Design the side plate that joins shoulder and elbow on the far side of a desktop robot arm, 300 a year. The axes are 90 mm apart; take the shoulder as zero and x toward the elbow. At each axis a servo horn lies against the inner face, with a 7 mm hub that reaches 3.2 mm through the plate and one 2.2 mm tapping screw 13.5 mm from the axis, toward the middle of the plate. Either servo can bring 0.18 N m at stall. A parallel plate 14 mm away is tied on by two M3 screws at x = 32 and 58, which come from that plate and are held in this one, each locked by an M3 nut against the inner face. Every gram here loads the shoulder, and the room is dry.

The plate must carry 0.18 N m in its own plane and weigh little. I use 3 mm acrylic, laser-cut; the horn's hub then passes through with 0.2 mm to spare.

The ends are 16 mm wide, which leaves 4.45 mm on each side of the 7.1 mm hub holes. Between them the plate narrows to 9 mm through smooth double arcs, with no sharp corner to start a crack.

The horn screws have close 2.3 mm holes, so hub and screw together key the plate to each horn. At stall a screw takes 0.18 / 0.0135 = 13 N.

The two cross holes are drilled out and tapped M3, because the tie screws are held here. They lie in the waist, where one servo at stall gives a bending stress of 180 N mm / 39 mm³ = 4.6 MPa.

CAD program (CadQuery, mm):

```python
"""Upper arm far."""

import cadquery as cq

T = 3  # cast acrylic sheet, picked to measure 2.9 to 3.05
TAPPED_D = 3  # M3, drilled out of a cut pilot hole and tapped
HORN_SCREW_HOLE_D = 2.3  # close on the screw: with the hub it keys the plate to its horn
HUB_HOLE_D = 7.1  # takes the hub of a servo horn
HORN_SCREW_R = 13.5
LINK_L = 90  # from the shoulder axis to the elbow axis
LINK_END_W = 16
LINK_WAIST_W = 9
LINK_NECK = (17, 29)  # where the end narrows to the waist
CROSS_X = 32

CROSS_PLACES = [(CROSS_X, 0), (LINK_L - CROSS_X, 0)]


def link_outline():
    """The plate's outline: two round ends and a narrower waist."""
    r, waist = LINK_END_W / 2, LINK_WAIST_W / 2
    # each neck is an s-bend of two equal arcs, dx long and dy high
    dx, dy = (LINK_NECK[1] - LINK_NECK[0]) / 2, (r - waist) / 2
    return (
        cq.Workplane("XY")
        .moveTo(0, r)
        .lineTo(LINK_NECK[0], r)
        .tangentArcPoint((dx, -dy))
        .tangentArcPoint((dx, -dy))
        .lineTo(LINK_L - LINK_NECK[1], waist)
        .tangentArcPoint((dx, dy))
        .tangentArcPoint((dx, dy))
        .lineTo(LINK_L, r)
        .threePointArc((LINK_L + r, 0), (LINK_L, -r))
        .lineTo(LINK_L - LINK_NECK[0], -r)
        .tangentArcPoint((-dx, dy))
        .tangentArcPoint((-dx, dy))
        .lineTo(LINK_NECK[1], -waist)
        .tangentArcPoint((-dx, -dy))
        .tangentArcPoint((-dx, -dy))
        .lineTo(0, -r)
        .threePointArc((-r, 0), (0, r))
        .close()
    )


plate = (
    link_outline()
    .extrude(T)
    .faces(">Z")
    .workplane(origin=(0, 0, T))
    .pushPoints([(0, 0), (LINK_L, 0)])
    .hole(HUB_HOLE_D)
    .pushPoints([(HORN_SCREW_R, 0), (LINK_L - HORN_SCREW_R, 0)])
    .hole(HORN_SCREW_HOLE_D)
    .pushPoints(CROSS_PLACES)
    .hole(TAPPED_D)
)

result = plate
```
